A robot's wrist is built on the bench and pushed onto the forearm. One hollow shaft has to connect as it goes on, and has to allow for the aluminium forearm growing about 0.3 mm more than the steel shaft inside it. Please design the link between the two shaft ends.

Zero is the shoulder on the forearm's shaft, 35 in diameter. That shaft has an external involute spline from 11 to 33: module 0.8, 37 teeth, 20°. The wrist's shaft has the same spline from 36 to 58, and a shoulder of 32 diameter at 69. Between spline and shoulder, both shafts are 27.5 in diameter. Round it all is a bore of 44, which turns at another speed. A thinner shaft runs through the middle.

Torque is 33 N m, 82 at peak, in both directions. We need 3,000 a year.

A plain sleeve with one spline right through does the whole job. One pass of a broach cuts it, and both ends line up by themselves.

The sleeve is 68.5 long. The shoulders stand 69 apart, and the hole between the teeth is 28.4, smaller than either shoulder. So the sleeve can't wander off, needs no clip, and keeps 0.5 of end play. The shafts slide in it as the forearm grows.

Outside it measures 40, which leaves 2 to the bore round it and over 4 of wall outside the spline. At peak the teeth carry 82 / 0.0148 = 5.5 kN. Spread over 37 flanks of 22 mm, that is about 5 MPa.

It is turned from 42CrMo4 tube. The spline is 0.03 loose, so that the wrist goes on by hand.

CAD program (CadQuery, mm):

```python
"""J5 coupling. Its z runs toward the wrist; the shoulder on the forearm's shaft, the brief's zero, lies at z = 1035."""

import math
import cadquery as cq

LEAD = 0.5  # lead-in chamfers
module, teeth = 0.8, 37
SPLINE_PLAY = 0.03
start, end = 1035, 1103.5
spline_bore = module * (teeth - 1.5)


def polar(r, angle):
    return r * math.cos(math.radians(angle)), r * math.sin(math.radians(angle))


def half_tooth(module, teeth, r, backlash):
    """Half the angle that a 20 degree involute tooth spans at a radius."""
    pitch_r, pressure = module * teeth / 2, math.radians(20)
    roll = math.acos(min(pitch_r * math.cos(pressure) / r, 1))
    return math.degrees((math.pi / 2 - backlash) / teeth + math.tan(pressure) - pressure - math.tan(roll) + roll)


def spline_hole():
    """The corners of a sleeve's splined hole."""
    radii = [spline_bore / 2 - 0.1, module * (teeth / 2 + 0.1), module * (teeth / 2 + 1.2)]
    flank = [(r, half_tooth(module, teeth, r, -SPLINE_PLAY / module)) for r in radii]
    return [polar(r, 360 * k / teeth + side * half) for k in range(teeth) for side in (-1, 1) for r, half in flank[::-side]]


# The wrist plugs into this splined sleeve, which also takes up the forearm's growth with heat.
sleeve = (
    cq.Workplane("XY", origin=(0, 0, start))
    .circle(40 / 2)
    .circle(spline_bore / 2)
    .extrude(end - start)
    .edges("%CIRCLE")
    .chamfer(LEAD)
)
spline = cq.Workplane("XY", origin=(0, 0, start)).polyline(spline_hole()).close().extrude(end - start)

result = sleeve.cut(spline)
```
